A robot's cables run outside its castings in a round sleeve 42 mm thick. At four places the sleeve must be tied down, three of them at the ends of loops that flex with every movement.

- Each place is a milled land at least 60 mm long along the sleeve and 102 across it.
- Four M6 threads, at least 12 deep, lie 34 apart along the sleeve and 86 apart across it, centred on the land.
- The sleeve is held by cable ties, which must be threaded and replaced with the part in place.
- The sleeve must leave each end of a loop straight and must not hinge there.
- Its underside may lie at most 20 mm above the land.
- Loads are about 100 N in any direction.
- Dusty indoor air; no edge may cut the ties.

Four a robot make 1200 a year.

Ties need a way under the sleeve, and the castings offer only a flat land. A small hat-shaped bridge provides it: laser-cut from 2 mm DC01 and bent four times, with no tooling to pay for.

The top is 64 wide and stands 17 high, which leaves 15 mm beneath it for fingers and tie ends. The feet bring the width to 100 and the length is 50, so the bridge sits wholly on its land. Each foot has two 6.6 mm holes, far enough from the bend for the screw heads to lie flat.

One tie would act as a hinge. Two ties, 28 mm apart, hold the sleeve in line. Their slots lie 42 mm apart across the sleeve, its own thickness, so each tie comes up straight beside it and pulls it down without pinching. The slots are 12 × 4 mm with round ends.

Tumbling takes the burr off the edges, and zinc protects the thin sheet.

The model, in FreeCAD:

```python
"""Tie bridge."""

import FreeCAD as App
import Part
from FreeCAD import Vector

CLEARANCE = {3: 3.4, 4: 4.5, 5: 5.5, 6: 6.6, 8: 9, 10: 11, 12: 13.5, 16: 17.5, 20: 22}
BRIDGE_LONG, BRIDGE_WIDE, BRIDGE_TOP, BRIDGE_HIGH, BRIDGE_SHEET = 50, 100, 64, 17, 2
BRIDGE_HOLES = (34, 86)
TIE_SLOT, TIE_SPAN = (12, 4), 42
TIE_PAIR = (-14, 14)  # two ties hold each end of a loop straight, so that it cannot hinge on one
MILD_BEND = 1

BRIDGE_HALF = [(BRIDGE_TOP / 2 - BRIDGE_SHEET / 2, BRIDGE_HIGH - BRIDGE_SHEET / 2), (BRIDGE_TOP / 2 - BRIDGE_SHEET / 2, BRIDGE_SHEET / 2), (BRIDGE_WIDE / 2, BRIDGE_SHEET / 2)]
ACROSS = 90  # a bridge lies across its cable


def corners(long, wide):
    return [Vector(x * long / 2, y * wide / 2, 0) for x, y in ((1, 1), (-1, 1), (-1, -1), (1, -1))]


def tie_slots(high):
    return [Vector(x, y, high) for x in TIE_PAIR for y in (-TIE_SPAN / 2, TIE_SPAN / 2)]


def disc(d):
    return Part.Face(Part.Wire(Part.makeCircle(d / 2)))


def slot(long, wide):
    r = wide / 2
    x = long / 2 - r
    return Part.Face(Part.Wire([
        Part.LineSegment(Vector(-x, -r, 0), Vector(x, -r, 0)).toShape(),
        Part.Arc(Vector(x, -r, 0), Vector(x + r, 0, 0), Vector(x, r, 0)).toShape(),
        Part.LineSegment(Vector(x, r, 0), Vector(-x, r, 0)).toShape(),
        Part.Arc(Vector(-x, r, 0), Vector(-x - r, 0, 0), Vector(-x, -r, 0)).toShape(),
    ]))


def folded(points, thick, wide, inner):
    """A strip along the middle line (x, z), bent to the inner radius."""
    points = [Vector(x, 0, z) for x, z in points]
    ways = [(b - a).normalize() for a, b in zip(points, points[1:])]
    lefts = [Vector(-way.z, 0, way.x) * (thick / 2) for way in ways]
    shifts = [lefts[0], *(a + b for a, b in zip(lefts, lefts[1:])), lefts[-1]]
    outline = [p + s for p, s in zip(points, shifts)] + [p - s for p, s in zip(points, shifts)][::-1]
    section = Part.Face(Part.makePolygon(outline + outline[:1]))
    section.translate(Vector(0, -wide / 2, 0))
    strip = section.extrude(Vector(0, wide, 0))
    for side, radius in ((1, inner), (-1, inner + thick)):
        bends = [point + (after - before) * (side * thick / 2) for point, before, after in zip(points[1:], ways, ways[1:])]
        edges = [e for e in strip.Edges if any(e.CenterOfMass.distanceToPoint(b) < 0.001 for b in bends)]
        strip = strip.makeFillet(radius, edges)
    return strip


line = [(-x, z) for x, z in BRIDGE_HALF[::-1]] + BRIDGE_HALF
part = folded(line, BRIDGE_SHEET, BRIDGE_LONG, MILD_BEND * BRIDGE_SHEET)

reach = BRIDGE_SHEET + 0.5
cut_outs = []
for profile, places in ((disc(CLEARANCE[6]), corners(*BRIDGE_HOLES)), (slot(*TIE_SLOT), tie_slots(BRIDGE_HIGH))):
    tool = profile.extrude(Vector(0, 0, 2 * reach))
    for place in places:
        cut_outs.append(tool.translated(place - Vector(0, 0, reach)).rotated(Vector(0, 0, 0), Vector(0, 0, 1), ACROSS))

result = part.cut(cut_outs)
Part.show(result)
```
